- This is the red frame round a dummy camera eye on the nose of a small toy aircraft. It joins the eye to the cover.
- Datum: centre of the window in the cover's flat ABS front face. The window is round-ended, 5 mm wide and 10 mm tall, through a 0.92 mm wall.
- The front face is 9.4 mm wide, with a round top 7.3 mm above the datum. A leg of the cover juts forward 7.2 mm below the datum.
- The eye is an ABS plate, chromed except on its back, round-ended, 6.0 x 11.4 mm and 1.0 mm thick. A peg 2.8 mm in diameter and 1.5 mm long stands at the middle of its back. The eye must sit centred and upright.
- The aircraft bumps into furniture and falls from 1.5 m.
- One per aircraft, 200,000 a year.

Both neighbours are ABS, so I mould this in red ABS as well, and the same cement joins all three. The colour is in the plastic and survives scratches.

The outline is 7.8 x 14 mm, which stays inside the round-topped face, and the rim is 1.8 mm thick with 4° of draft. A spigot of 4.8 x 9.8 mm enters the window with 0.1 mm all round. Being oval, it also stops the eye from turning. At 1.2 mm it is longer than the wall is thick.

In front, a recess 0.5 mm deep and 6.2 x 11.6 mm wide centres the eye plate. The rim beside it is still about 0.7 mm thick. A slot 3 mm wide and 8 mm tall runs right through for the peg. It also hollows the spigot to an even 0.9 mm wall, so there is no thick core to sink.

The part in build123d (millimetres):

```python
"""Eye surround."""

from functools import cache
from build123d import *

PLAY = 0.1
SURROUND = (7.8, 14)
SURROUND_T = 1.8
EYE_FACE = (6, 11.4)
EYE_WINDOW, EYE_PEG_D = (5, 10), 3


@cache
def make_eye_surround():
    with BuildPart() as surround:
        with BuildSketch():
            SlotOverall(SURROUND[1], SURROUND[0], rotation=90)
        extrude(amount=SURROUND_T, taper=4)
        with BuildSketch():  # spigot
            SlotOverall(EYE_WINDOW[1] - 2 * PLAY, EYE_WINDOW[0] - 2 * PLAY, rotation=90)
        extrude(amount=-1.2)
        with BuildSketch(Plane.XY.offset(SURROUND_T)):
            SlotOverall(EYE_FACE[1] + 2 * PLAY, EYE_FACE[0] + 2 * PLAY, rotation=90)
        extrude(amount=-0.5, mode=Mode.SUBTRACT)
        with BuildSketch():
            SlotOverall(EYE_WINDOW[1] - 2, EYE_PEG_D, rotation=90)
        extrude(amount=SURROUND_T, both=True, mode=Mode.SUBTRACT)
    return surround.part


result = make_eye_surround()
```
